We need a plate for each end of a hollow beam, 80 mm deep and 86 high; 1000 a year, and I want one part for both ends. It carries the belt motor's shelf at one end and the belt's idler block at the other. Seen from outside, y counts from the right edge and z from the bottom.

- Beam: M4 threads 8 mm in from both edges at each corner.
- Motor shelf: M3 threads at y 26 and 54, z 60.
- Idler block: two M4 pull screws at y 34.5 and 45.5, z 63.5; an M4 push screw at y 40, z 58.
- Rubber buffer with M3 stud: y 62, z 60, taking 75 N.
- Cap: leaves 75 × 81 mm, 5.3 deep at the corners, and is held by M3 screws at y 20 and 60, z 16 and 72.

The belt runs at z 70 to 79.5 round 16 mm wheels at y 40, pulls with up to 150 N, and must be fed round them from outside.

Both ends get every hole, so a single plate serves as motor end or idler end and only the screws differ. It is cut by laser from 5 mm aluminium 6061, and its holes are made in a jig. Five millimetres give an M3 thread ten turns and an M4 thread seven, enough for the cap, the buffer and the M4 push screw without nuts.

The outline is 74.4 × 80.4 mm, 0.3 mm clear of the cap all round. The corner screws into the beam are countersunk, because the cap leaves only 0.3 mm over them, and so are those into the motor shelf.

A notch 24 mm wide, open at the top from z 69, lets the belt be slipped round its 16 mm wheel with 4 mm to spare on each side. There is also a window of 52 × 27 mm below the drive's screws. Tumbling takes off the laser's edges.

The part in build123d (millimetres):

```python
"""End plate."""

from functools import cache
from build123d import *

beam_d = 80
beam_h = 86
beam_mid = beam_d / 2
port_inset = 8  # M4 screw ports in the corners
beam_ports = [(y, z) for y in (port_inset, beam_d - port_inset) for z in (port_inset, beam_h - port_inset)]
belt_notch = (24, 69)
plate_t, plate_inset = 5, 2.8  # end plates under the caps
cap_screws = [(y, z) for y in (20, 60) for z in (16, 72)]
shelf_t = 8
shelf_screw = 14
x_shelf_z = 64
pull_screw = (5.5, 63.5)
push_screw_z = 58
x_buffer = (18, 60)
CLEAR = {2.5: 2.9, 3: 3.4, 4: 4.5, 5: 5.5}
RIGHT = (1, 0, 0)
ON, SIDES = (Align.CENTER, Align.CENTER, Align.MIN), (-1, 1)
CUT = Mode.SUBTRACT


def seat(point, out, along=None):
    """A place at point whose z points along out."""
    return Plane(origin=point, z_dir=out, x_dir=along).location


def patch(us, vs, mode=Mode.ADD, r=0):
    with Locations((sum(us) / 2, sum(vs) / 2)):
        size = abs(us[1] - us[0]), abs(vs[1] - vs[0])
        RectangleRounded(*size, r, mode=mode) if r else Rectangle(*size, mode=mode)


def hole(points, into, d, depth, pointed=False):
    with Locations(*[seat(p, into) for p in points]):
        Cylinder(d / 2, depth, align=ON, mode=CUT)
        if pointed:
            with Locations((0, 0, depth)):
                Cone(d / 2, 0, 0.3 * d, align=ON, mode=CUT)


def funnel(points, into, d):
    with Locations(*[seat(p, into) for p in points]):
        Cone(d / 2, 0, d / 2, align=ON, mode=CUT)


def countersunk(points, into, m, depth):
    hole(points, into, CLEAR[m], depth)
    funnel(points, into, 2.24 * m)


@cache
def make_end_plate():
    """Carries the motor shelf at one end of the beam and the idler block at the other"""
    with BuildPart() as part:
        with BuildSketch(Plane.YZ):
            patch((plate_inset, beam_d - plate_inset), (plate_inset, beam_h - plate_inset), r=3.5)
            patch((14, beam_d - 14), (23, 50), CUT, r=4)
            patch((beam_mid - belt_notch[0] / 2, beam_mid + belt_notch[0] / 2), (belt_notch[1], beam_h + 10), CUT, r=3)
        extrude(amount=-plate_t)
        countersunk([(-plate_t, y, z) for y, z in beam_ports], RIGHT, 4, plate_t)
        countersunk([(-plate_t, beam_mid + s * shelf_screw, x_shelf_z - shelf_t / 2) for s in SIDES], RIGHT, 3, plate_t)
        hole([(-plate_t, y, z) for y, z in cap_screws + [(beam_d - x_buffer[0], x_buffer[1])]], RIGHT, 3, plate_t)
        hole([(-plate_t, beam_mid + s * pull_screw[0], pull_screw[1]) for s in SIDES], RIGHT, CLEAR[4], plate_t)
        hole([(-plate_t, beam_mid, push_screw_z)], RIGHT, 4, plate_t)
    return part.part


result = make_end_plate()
```
